The idle end of a tilting cradle hangs on a hollow trunnion, which this part must hold square and in line with the driven end. From the tilt axis, the cradle's side plates have their outer faces 112 mm to either side and their lower edge 18 below, and its deck's top lies 100 above; the trunnion has a 40 mm pilot and a 90 mm flange with six screws M8 on a 72 circle, and an 8 mm zeroing pin comes through the frame at 88 across and 30 up. The bearing, 55 mm further out, brings 1.4 kN, the frame stands 15 mm from the part's outer face, and 200 are made a year.

A flat plate closes the cradle's box and carries the trunnion. It is laser cut from 19 mm S235, which welds to the sides and deck, and it is 224 mm wide to end flush with them.

The sides stop 18 mm below the axis, but the trunnion's flange needs 45. The lower edge therefore drops to a rounded point 62 mm down.

Welding pulls the plate out of true. Only afterwards is a 92 mm seat faced by 1.5 mm and the 40 mm bore cut in line with the driven end. The six M8 threads and the zero hole follow from that bore. Two 7 mm holes hold the plate for milling.

Bending is small: 1,400 N × 55 mm over 9,400 mm³ at the bore gives 8 MPa. The thickness serves the threads, which get 17.5 mm.

The part in build123d (millimetres):

```python
"""Cradle end."""

import math
from typing import NamedTuple
from build123d import *

PLATE_19 = 19.05
DRILL_POINT = 140
WELD_STOCK = 1.5
PITCH = {3: 0.5, 4: 0.7, 5: 0.8, 6: 1, 8: 1.25, 10: 1.5, 12: 1.75, 16: 2}
TAP_DRILL = {3: 2.5, 4: 3.3, 5: 4.2, 6: 5, 8: 6.8, 10: 8.5, 12: 10.2, 16: 14}
FACED_T = PLATE_19 - WELD_STOCK
TILT_Z = 340
CRADLE_W = 224
CRADLE_LOW = 322
DECK_Z = 440
JOURNAL = 40


class Holes(NamedTuple):
    """Holes that start on a plane and run against its normal. kind: "clear", "tap" or "ream"; sink: a counterbore's diameter and depth.
    lead: a countersink's depth; fine: a fine thread's pitch. In a jig, a blind hole is reamed down to the drill's point."""
    plane: Plane
    spots: list
    d: float
    depth: float
    kind: str = "clear"
    through: bool = False
    sink: tuple = None
    point: float = DRILL_POINT
    lead: float = 0
    fine: float = 0

    @property
    def pitch(self):
        return self.fine or PITCH[self.d]

    @property
    def drill(self):
        return {"clear": self.d, "tap": self.d - self.fine if self.fine else TAP_DRILL.get(self.d), "ream": self.d - (0.2 if self.d <= 13 else 0.5)}[self.kind]

    @property
    def drill_depth(self):
        return self.depth + (0 if self.through or self.kind == "clear" else 2 * self.pitch + 0.5 if self.kind == "tap" else 1.5 * (self.point == DRILL_POINT))

    @property
    def places(self):
        return [self.plane.location * Pos(u, v) for u, v in self.spots]

    @property
    def threads(self):
        ends = [[list(self.plane.from_local_coords((u, v, z))) for z in (0, -self.depth)] for u, v in self.spots]
        return [{"male": False, "d": self.d, "pitch": self.pitch, "from": a, "to": b} for a, b in ends]


class Seat(NamedTuple):
    """A machined round face or bore: its floor, its diameter, how high it is cleared, and the length and angle of the lead-in at its mouth."""
    plane: Plane
    d: float
    height: float
    lead: float = 0
    angle: float = 45


def level(z, x=0, y=0, up=1):
    """A plane square to Z, facing up or down."""
    return Plane((x, y, z), (1, 0, 0), (0, 0, up))


def polar(r, angle):
    return r * math.cos(math.radians(angle)), r * math.sin(math.radians(angle))


def flare(length, angle):
    return length * math.tan(math.radians(angle))


def ring(d, count, start=0):
    return [polar(d / 2, start + 360 * k / count) for k in range(count)]


def spun(profile, plane=Plane.XY):
    """The solid that a profile of (radius, height) points sweeps about the plane's normal. A third number is a fillet's radius."""
    face = Face(Wire.make_polygon([(p[0], 0, p[1]) for p in profile]))
    for r, z, radius in (p for p in profile if len(p) > 2):
        face = face.fillet_2d(radius, [min(face.vertices(), key=lambda v: math.hypot(v.X - r, v.Z - z))])
    return Solid.revolve(face, 360, Axis.Z).moved(plane.location)


def turn(profile, plane=Plane.XY, mode=Mode.ADD):
    """Revolves a profile in the part that is being built."""
    add(spun(profile, plane), mode=mode)


def drill(*patterns):
    """Drills, counterbores, reams or taps each pattern in the part that is being built."""
    for h in patterns:
        top = [(0, 0.5), (h.sink[0] / 2, 0.5), (h.sink[0] / 2, -h.sink[1]), (h.d / 2, -h.sink[1])] if h.sink else [(0, 0.5), (h.d / 2, 0.5)]
        if h.lead:
            top = [(0, 0.5), (h.d / 2 + h.lead + 0.5, 0.5), (h.d / 2, -h.lead)]
        if h.through:
            end = [(h.d / 2, -h.depth - 0.5), (0, -h.depth - 0.5)]
        else:
            step = [(h.d / 2, -h.depth), (h.drill / 2, -h.depth)] if h.kind != "clear" else []
            end = [*dict.fromkeys([*step, (h.drill / 2, -h.drill_depth)]), (0, -h.drill_depth - h.drill / 2 / math.tan(math.radians(h.point / 2)))]
        hole = spun(top + end)
        add([hole.moved(place) for place in h.places], mode=Mode.SUBTRACT)


def machine(*seats):
    """Faces or bores each seat in the part that is being built."""
    for s in seats:
        r = s.d / 2
        mouth = [(r, s.height - s.lead), (r + flare(s.lead + 0.5, s.angle), s.height + 0.5), (0, s.height + 0.5)] if s.lead else [(r, s.height), (0, s.height)]
        turn([(0, 0), (r, 0), *mouth], s.plane, Mode.SUBTRACT)


def slab(outline, plane, height, radius=0.0, draft=0.0):
    """A prism on the plane, from corner points; a third number, or radius, rounds a corner."""
    face = Face(Wire.make_polygon([(p[0], p[1], 0) for p in outline]))
    for x, y, r in ((*p, radius)[:3] for p in outline):
        if r:
            face = face.fillet_2d(r, [min(face.vertices(), key=lambda v: math.hypot(v.X - x, v.Y - y))])
    face = face if face.normal_at().Z * height > 0 else -face
    way = (0, 0, height)
    return (Solid.extrude_taper(face, way, draft) if draft else Solid.extrude(face, way)).moved(plane.location)


TILT_ZERO = Holes(level(PLATE_19), [(88, 30)], 8, PLATE_19, "ream", True)  # a pin passes idle upright and cradle at the tilt's zero
END_FACE, END_BORE = Seat(level(FACED_T), 92, WELD_STOCK), Seat(level(0), JOURNAL, FACED_T, 0.5)  # for the idle trunnion
END_TAPS = Holes(level(FACED_T), ring(72, 6), 8, FACED_T, "tap", True)
END_HOLDS = Holes(level(PLATE_19), ring(130, 2), 7, PLATE_19, through=True)  # hold it for milling

w = CRADLE_W / 2
with BuildPart() as end:
    add(slab([(-w, DECK_Z - TILT_Z), (-w, CRADLE_LOW - TILT_Z), (0, -72, 90), (w, CRADLE_LOW - TILT_Z), (w, DECK_Z - TILT_Z)], Plane.XY, PLATE_19, 4))
    machine(END_FACE, END_BORE)
    drill(END_TAPS, END_HOLDS, TILT_ZERO)

result = end.part
```
